A cable loom crosses to a steered wheel unit and must be held steady above the unit's turning plate. Design the support that stands on this plate.

- The plate's upper face is the datum. It is steel, 30 mm thick, and can be welded.
- The loom runs level, 160 mm above the datum, and crosses the steering axis. It is held 85 mm beyond the axis.
- A bought clip holds the loom. Its flat foot lies 13 mm below the loom's centre, and its M6 × 12 screw stands 21 mm to the side. The foot is 2 mm thick, and the clip's ring is 26 mm across.
- A hand and a key reach the screw only from straight above.
- The support turns with the plate inside a round opening of 360 mm.
- Steering bends the loom; allow a pull of 300 N along it.
- 80 a year, in a dry but dusty place.

The screw has to point down, so the clip sits on the support's end and the thread goes into that end. A length of 50 × 20 mm flat bar in S235 gives enough end face, and needs only sawing, drilling and tapping before it is welded to the plate.

The length is 147 mm, which with the clip's 13 mm puts the loom at 160. The 50 mm width carries both the ring and the foot of the clip. The M6 hole lies 10.5 mm off the middle, and the loom then passes 10.5 mm off the other way. The thread is 12 mm deep in a 16 mm hole, and the screw uses 10 of it.

The 20 mm thickness is set by the thread, which keeps 7 mm of steel on each side. Strength isn't the question: 300 N at 160 mm across the thin direction gives only 14 MPa at the foot.

The model, in CadQuery:

```python
"""Loom post."""

import cadquery as cq

HEIGHT = 700
DECK_T = 12
BEAM_H = 120
DECK_Z = HEIGHT - DECK_T
BEAM_Z = DECK_Z - BEAM_H
HEAVY_T = 30  # the turning plate, and the plate above it with the round opening
SEAT = 2  # depth of the seats that centre the slewing ring
PAD_Z = BEAM_Z - HEAVY_T
RING_H = 80
RING_Z = PAD_Z + SEAT - RING_H
FORK_Z = RING_Z + SEAT - HEAVY_T
CLIP_Z, CLIP_RISE, CLIP_REACH = 75, 13, 21
LOOM_Z = BEAM_Z + CLIP_Z - CLIP_REACH
LOOM_POST, POST_THREAD = (50, 20, LOOM_Z - CLIP_RISE - FORK_Z - HEAVY_T), (12, 16)
PITCH = {3: 0.5, 4: 0.7, 5: 0.8, 6: 1, 8: 1.25, 10: 1.5, 12: 1.75, 16: 2}  # ISO 261, coarse

post = cq.Workplane("XY").box(*LOOM_POST, centered=(True, True, False))
for d, depth in zip((6, 6 - PITCH[6]), POST_THREAD):
    post = (
        post.faces(">Z")
        .workplane(origin=(CLIP_REACH / 2, 0, LOOM_POST[2]))
        .hole(d, depth)
    )

result = post
```
